A track is kept taut by a coil spring that is held compressed by a central M12 bolt. Your part is the movable seat at the spring's rear end.

The spring is 58 mm outside and 37 mm inside. It is held at 4.5 kN and gains 92 N for each mm. The seat must slide 20 mm along a fixed sleeve of 18 mm diameter round the bolt. At rest it is held by a washer, 24 mm across and 2.5 mm thick, under the bolt's head, which is 18 mm across and 12 mm high. Head and washer have to lie within the seat, to keep the unit short.

From behind, a pressed-in plug of 26.05 mm reaches 12.5 mm into the seat and ends the travel against the bolt's head. The plug's 36 mm collar takes the thrust. A beam lies 42 mm below the axis. Expect mud. 1,000 a year.

The full spring force is 4,500 + 20 × 92 = 6.34 kN. Everything is round and on one axis, so the seat is turned from C45 bar, which also stands the rubbing on the sleeve. Zinc plating keeps off rust.

A 58 mm flange, 10 mm thick, carries the spring. Between the plug's collar and the middle of the spring wire the lever is only 5.75 mm, so the flange bends at about 20 MPa.

A 36 mm spigot guides the spring with 0.5 mm of play all round. It is hollow, and the hollow's depth is a plain sum: washer 2.5, head 12, travel 20 and plug 12.5 make 47 mm. An 8 mm floor closes it, which makes the part 55 mm long, 45 of them inside the spring. The floor's 18.5 mm bore slides on the sleeve. The hollow is 26 mm wide, for the washer and the plug's press fit.

CAD program (build123d, mm):

```python
"""Spring cup. It slides on the tie sleeve; the tie bolt's head lies in its hollow."""

from build123d import *

SPRING_D = 58
GUIDE_D = 36
CUP = 10
CUP_SPIGOT = 45
CUP_FLOOR = 8
CUP_BORES = (18.5, 26)
FRONT = Plane.XZ


def outline(plane, corners):
    """A polygon; a third number rounds that corner."""
    with BuildSketch(plane) as sketch:
        flat = [c[:2] for c in corners]
        clockwise = sum(a[0] * b[1] - a[1] * b[0] for a, b in zip(flat, flat[1:] + flat[:1])) < 0
        Polygon(*(flat[::-1] if clockwise else flat), align=None)
        for corner in corners:
            if len(corner) > 2 and corner[2]:
                fillet(sketch.vertices().sort_by_distance((*corner[:2], 0))[0], corner[2])
    return sketch.sketch


def spigot_profile(flange_depth, length):
    """A flange for the spring's end, and a spigot that guides it."""
    return [(SPRING_D / 2, flange_depth), (GUIDE_D / 2, flange_depth), (GUIDE_D / 2, flange_depth + length - 1), (GUIDE_D / 2 - 1, flange_depth + length)]


CUP_HOLLOW = [(CUP_BORES[1] / 2 + 0.5, 0), (CUP_BORES[1] / 2, 0.5), (CUP_BORES[1] / 2, CUP + CUP_SPIGOT - CUP_FLOOR), (CUP_BORES[0] / 2, CUP + CUP_SPIGOT - CUP_FLOOR)]

with BuildPart() as p:
    revolve(outline(FRONT, [(SPRING_D / 2, 0), *spigot_profile(CUP, CUP_SPIGOT), (CUP_BORES[0] / 2, CUP + CUP_SPIGOT), *CUP_HOLLOW[::-1]]), Axis.Z)

result = p.part
```
